- The bar that the user hangs from, on a frame for wall bars; 3,000 a year.
- Datum: its middle. Two 38.1 mm wide posts stand 260 mm either side, with 28 mm cross holes; they slide on over the bar's ends.
- Two parallel handles join it 102.5 mm either side of the middle and twist it with 61 N m each.
- Wide grips: hands at least 800 mm apart, sloping down 15 to 30 degrees. Each grip is made for 26.9 mm tube, covers 131 mm of straight end, and centres the hand 63.5 mm from the tube's end.
- At most 1,200 mm wide over the grips.
- Load: 600 N a hand. A jump may put 2,400 N on one hand for a moment; no permanent bend.

The grips fix the outside at 26.9 mm, so the wall must provide the strength. With the ends shaped as below, a hand is 177 mm outside its post. The jump gives 2,400 N x 177 mm = 425 N m. Pipe with a 3.2 mm wall has a modulus of 1,266 mm³ and sees 335 MPa, just under S355's yield; a 2.3 mm wall would see 421 MPa and bend.

One piece, bent twice, avoids a seam in the overhang. The middle 630 mm is straight, so the bends start 36 mm outside the posts. Both drop 22 degrees in one plane, on a 150 mm radius that is gentle for the pipe and lets the posts pass. Straight tails of 155 mm take the grips, and the hands come 912 mm apart.

A 0.5 mm chamfer on each end helps posts and grips to start.

The part in FreeCAD (millimetres):

```python
"""Pull-up bar."""

import math

import FreeCAD as App
import Part
from FreeCAD import Vector

ROUND = 26.9  # 3/4 inch pipe
BAR_WALL = 3.2  # an overhung end bears twice the user's weight without a set
BAR_STRAIGHT = 630
BAR_R = 150
BAR_DROP = 22  # degrees
BAR_TAIL = 155
BAR_CHAMFER = 0.5


def bend_point(angle):
    """Point on the right-hand bend, as (x, z), after turning by angle degrees."""
    a = math.radians(angle)
    return BAR_STRAIGHT / 2 + BAR_R * math.sin(a), -BAR_R * (1 - math.cos(a))


drop = math.radians(BAR_DROP)
mid_x, mid_z = bend_point(BAR_DROP / 2)
bend_x, bend_z = bend_point(BAR_DROP)
end_x = bend_x + BAR_TAIL * math.cos(drop)
end_z = bend_z - BAR_TAIL * math.sin(drop)

left_end = Vector(-end_x, 0, end_z)
left_bend = Vector(-bend_x, 0, bend_z)
left_mid = Vector(-mid_x, 0, mid_z)
left_top = Vector(-BAR_STRAIGHT / 2, 0, 0)
right_top = Vector(BAR_STRAIGHT / 2, 0, 0)
right_mid = Vector(mid_x, 0, mid_z)
right_bend = Vector(bend_x, 0, bend_z)
right_end = Vector(end_x, 0, end_z)

centre_line = Part.Wire([
    Part.LineSegment(left_end, left_bend).toShape(),
    Part.Arc(left_bend, left_mid, left_top).toShape(),
    Part.LineSegment(left_top, right_top).toShape(),
    Part.Arc(right_top, right_mid, right_bend).toShape(),
    Part.LineSegment(right_bend, right_end).toShape(),
])

end_normal = Vector(math.cos(drop), 0, math.sin(drop))


def swept_round(radius):
    """Solid round of the given radius along the centre line."""
    profile = Part.Wire([Part.makeCircle(radius, left_end, end_normal)])
    return centre_line.makePipeShell([profile], True, False)


outside = swept_round(ROUND / 2)
end_edges = [
    edge
    for face in outside.Faces
    if isinstance(face.Surface, Part.Plane)
    for edge in face.Edges
]
outside = outside.makeChamfer(BAR_CHAMFER, end_edges)

bar = outside.cut(swept_round(ROUND / 2 - BAR_WALL))

result = bar
Part.show(result)
```
